On the side of an oven cabinet, a keeper holds the roller that the door latch's hook pulls against.

Datum: the latch lever's axis on the door's side, which is level with the cabinet's side. Heights are outward.
- Cabinet: starts 24 mm behind the axis. M5 threads lie 44.5 mm behind it, 14 mm above and 88 mm below. Packing 1 mm high goes underneath.
- Roller: 9 mm across, on a pin with a 5 mm spigot that is welded in from behind. Its centre is 11.5 mm behind the axis and 9.6 mm below, and its inner end is at height 9.5 mm.
- Between roller and cabinet, only heights 4 to 10.5 mm are free, between the latch's base and its hook.
- A boss 15 mm across stands round the axis.
- The keeper can be set 2.5 mm forward or back.
- Load: 310 N on the roller at height 13 mm, forward and 40° upward.
- Visible, wiped clean. 600 a year.

The roller sits over the door while the screws are in the cabinet, so an arm must bridge the gap inside a slot 6.5 mm high.

- **Arm.** 13 mm wide and 4.5 mm thick, at heights 5 to 9.5 mm, with 1 mm free above and below. Its round nose clears the boss even when set fully forward.
- **Strength.** The pull splits into 240 N forward and 200 N upward. Where the arm leaves its root, 240 × 5.75 / 44 + 200 × 16.5 / 127 + 4 = 61 MPa, well under the yield of cast 304.
- **Root.** A block 16 × 22 mm leads the arm down into the foot.
- **Foot.** 27 × 120 mm and 4 mm thick, long enough for screws 102 mm apart. Their slots allow 2.5 mm each way and are countersunk, so the heads lie sunk at any setting.

Arm, block and slots come out of one investment casting, which saves milling at 600 a year. Only the pin's hole is drilled and reamed; then the keeper is polished.

The model, in build123d:

```python
"""Keeper."""

from math import cos, radians, sin
from build123d import *

BOTH = (-1, 1)
CUT = Mode.SUBTRACT


def polar(radius, angle):
    return radius * cos(radians(angle)), radius * sin(radians(angle))


CLEAR = {3: 3.4, 4: 4.5, 5: 5.5, 6: 6.6, 8: 9}
DOOR_SETTING = 5
LATCH_L = 120
LATCH_T = 4
LATCH_DROP = 37
LATCH_SCREWS_APART = 102
LATCH_SCREW_X = -6
KEEPER_FROM, KEEPER_W, KEEPER_BOSS, KEEPER_SCREW_X = 28, 27, 16, 44.5
SHIM_T, SHIMS = 0.5, 2  # one more or less under a keeper brings its arm midway between latch base and hook
KEEPER_Z = SHIMS * SHIM_T
CAST_R = 0.6
ROLLER_OFF = 15
ROLLER_ANGLE = -40
ROLLER_SEAT = 5
ARM_FROM = 5
ARM_TO = 9.5
ARM_W = 13
ARM_L = 32
ARM_NOSE = 4.5
LATCH_HOLES, KEEPER_HOLES = ([Pos(x, s * LATCH_SCREWS_APART / 2 - LATCH_DROP, z + LATCH_T) for s in BOTH] for x, z in ((LATCH_SCREW_X, 0), (KEEPER_SCREW_X, KEEPER_Z)))


def slab(length, width, radius, z0, z1, mode=Mode.ADD, at=((0, 0),)):
    """Rectangles with round corners, from z0 to z1."""
    with BuildSketch(Plane.XY.offset(z0)) as sketch:
        with Locations(*at):
            RectangleRounded(length, width, radius)
    extrude(sketch.sketch, z1 - z0, mode=mode)


def slots(places, width, travel, depth):
    """A slot along x under each place, for a screw that is set by so much."""
    for at in places:
        with BuildSketch(Plane(at)) as sketch:
            SlotCenterToCenter(travel, width)
        extrude(sketch.sketch, -depth, mode=CUT)


def latch_plate(x0, width, z=0, thick=LATCH_T):
    slab(width, LATCH_L, 3, z, z + thick, at=[(x0 + width / 2, -LATCH_DROP)])


def inside_corners(solid):
    """The edges at which two faces meet in a hollow."""
    def hollow(edge):
        normals = [face.normal_at(edge @ 0.5) for face in solid.faces() if edge in face.edges()]
        return (normals[0] - normals[-1]).length > 0.3 and solid.is_inside(edge @ 0.5 + (normals[0] - normals[-1]) * 0.02)

    return solid.edges().filter_by(hollow)


def keeper_casting():
    """Its arm reaches over the latch base and carries the roller; its screws lie in countersunk slots."""
    x, y = polar(ROLLER_OFF, ROLLER_ANGLE)
    with BuildPart() as part:
        latch_plate(KEEPER_FROM, KEEPER_W, KEEPER_Z)
        slab(6, LATCH_L - 3, 2, KEEPER_Z, KEEPER_Z + LATCH_T + 1.5, at=[(KEEPER_FROM + 4.5, -LATCH_DROP)])
        fillet(part.edges().filter_by(Plane.XY).filter_by_position(Axis.Z, KEEPER_Z + 1, ARM_TO), 0.7)
        slab(KEEPER_BOSS, 22, 3, KEEPER_Z, ARM_TO, at=[(KEEPER_FROM + KEEPER_BOSS / 2, y)])
        slab(ARM_L, ARM_W, 6, ARM_FROM, ARM_TO, at=[(x - ARM_NOSE + ARM_L / 2, y)])
        fillet(inside_corners(part.solid()), CAST_R)
        slots(KEEPER_HOLES, CLEAR[5], DOOR_SETTING, LATCH_T)
        with BuildSketch(*KEEPER_HOLES):
            SlotCenterToCenter(DOOR_SETTING, 2.24 * 5)
        extrude(amount=-0.62 * 5, taper=45, mode=CUT)
    return part.part


with BuildPart() as part:
    add(keeper_casting())
    with Locations(Pos(*polar(ROLLER_OFF, ROLLER_ANGLE), ARM_TO)):
        CounterSinkHole(ROLLER_SEAT / 2, ROLLER_SEAT / 2 + 0.2, counter_sink_angle=90)

result = part.part
```
